Behind a drone's wing, a hatch gives access to the motor and tail leads. It is opened by hand and must stay shut in flight.

Datum: the recess's floor, its front edge and the centre line.

- Recess in the foam roof: 56.6 mm wide and 110.6 mm long, with a flat floor. The opening inside it is 74 mm long, leaving 18.3 mm ledges at the ends. It is 44 mm wide next to them, but over its middle 66 mm the roof is hollow beyond the recess's sides, so no ledge runs along these.
- The roof's outer surface lies 7.4 mm above the floor in front and 5.3 mm at the rear, and falls 1° to each side. The hatch must continue it.
- Magnets 10 mm across and 2 mm thick lie flush in the ledges, 9.3 mm from each end of the recess. Matching magnets go in the hatch.
- A pull knob with a 3 mm stem stands on the centre line, 50.3 mm from the front.
- Weight this far aft upsets the balance.
- 400 a year.

Weight aft and a flush surface point to the same foam as the roof. The hatch is moulded as a solid slab: at 5 to 7 mm thick there is nothing worth hollowing.

It measures 56 by 110 mm, so it has 0.3 mm all round in the recess. The sole is flat and rests on the ledges; the top carries on the roof's slope and side fall.

Two pockets in the sole, 10.2 mm across and 2 mm deep, take the magnets flush, 9 mm from each end. They face those in the ledges without a gap. Even at the thin rear end over 3 mm of foam remains above the magnet. The mould parts at the pockets' floor, so they need no separate core.

A 3.2 mm hole passes right through for the knob's stem, which is glued over the full thickness. There is no latch or hinge to add weight.

CAD program (CadQuery, mm):

```python
"""Rear hatch, in the aircraft's place: x runs to the left from the centre line, y aft and z up.

The recess's floor is at z = 194 and its front edge at y = 324.7; the hatch starts at y = 325.
"""

import math
import cadquery as cq

GLUE = 0.1  # bond line
DRAFT = math.tan(math.radians(1))
REAR_MAGNET = (10, 2)
NOSE_Y = -168
TAIL_Y = 726
HALF_WIDTH, BELLY_Z, BACK_Z = 58, 80, 205
HULL = [(NOSE_Y, HALF_WIDTH, BELLY_Z, BACK_Z, 20, 8), (-60, HALF_WIDTH, BELLY_Z, BACK_Z, 18, 8), (20, HALF_WIDTH, BELLY_Z, BACK_Z, 8, 8),
        (120, HALF_WIDTH, BELLY_Z, BACK_Z, 8, 8), (150, HALF_WIDTH, 85, BACK_Z, 8, 8), (270, HALF_WIDTH, 86, 203, 8, 8), (340, 57, 89, 201, 18, 8),
        (450, 55, 96, 199, 20, 8), (577, 52, 107, 196, 20, 8), (TAIL_Y, 46, 129, 190, 16, 8)]
REAR_HATCH_X, REAR_HATCH_Y, REAR_HATCH_Z = 28, (325, 435), 194
LEDGE = 18
REAR_MAGNET_YS = (REAR_HATCH_Y[0] + LEDGE / 2, REAR_HATCH_Y[1] - LEDGE / 2)
KNOB_Y = 375


def row_at(rows, at):
    """The row at a station, on curves that pass through the given rows and never overshoot them."""
    rates = [[(v - u) / (b[0] - a[0]) for u, v in zip(a, b)] for a, b in zip(rows, rows[1:])]
    slopes = [rates[0], *([2 * p * q / (p + q) if p * q > 0 else 0 for p, q in zip(a, b)] for a, b in zip(rates, rates[1:])), rates[-1]]
    k = max(0, min(sum(r[0] <= at for r in rows) - 1, len(rows) - 2))
    h = rows[k + 1][0] - rows[k][0]
    t = (at - rows[k][0]) / h
    return [(1 + 2 * t) * (1 - t) ** 2 * a + t * (1 - t) ** 2 * h * p + t * t * (3 - 2 * t) * b + t * t * (t - 1) * h * q
            for a, b, p, q in zip(rows[k], rows[k + 1], slopes[k], slopes[k + 1])]


def stations(rows, count):
    """Rows at even steps."""
    return [row_at(rows, rows[-1][0] - (rows[-1][0] - rows[0][0]) * (1 - k / (count - 1))) for k in range(count)]


def hull_section(y, half, low, high, r_high, r_low):
    """A box section with round corners, whose back and belly fall away from the middle by the draft."""
    top, bottom = high - DRAFT * (half - r_high), low + DRAFT * (half - r_low)
    sag = 1 - math.sqrt(0.5)
    return (
        cq.Workplane("XZ", origin=(0, y, 0))
        .moveTo(0, high)
        .lineTo(half - r_high, top)
        .threePointArc((half - sag * r_high, top - sag * r_high), (half, top - r_high))
        .lineTo(half, bottom + r_low)
        .threePointArc((half - sag * r_low, bottom + sag * r_low), (half - r_low, bottom))
        .lineTo(0, low)
        .lineTo(r_low - half, bottom)
        .threePointArc((sag * r_low - half, bottom + sag * r_low), (-half, bottom + r_low))
        .lineTo(-half, top - r_high)
        .threePointArc((sag * r_high - half, top - sag * r_high), (r_high - half, top))
        .close()
        .val()
    )


def hull():
    """The fuselage's outer body, whose top the hatch carries on."""
    return cq.Solid.makeLoft([hull_section(*r) for r in stations(HULL, 46)])


floor = cq.Workplane("XY", origin=(0, 0, REAR_HATCH_Z))
block = (
    floor.center(0, sum(REAR_HATCH_Y) / 2)
    .rect(2 * REAR_HATCH_X, REAR_HATCH_Y[1] - REAR_HATCH_Y[0])
    .extrude(260 - REAR_HATCH_Z)
)
magnets = (
    floor.pushPoints([(0, y) for y in REAR_MAGNET_YS])
    .circle(REAR_MAGNET[0] / 2 + GLUE)
    .extrude(REAR_MAGNET[1])
)
knob = cq.Workplane("XY", origin=(0, KNOB_Y, REAR_HATCH_Z)).circle(3 / 2 + GLUE).extrude(20)

hatch = cq.Workplane(obj=hull()).intersect(block).cut(magnets).cut(knob)

result = hatch
```
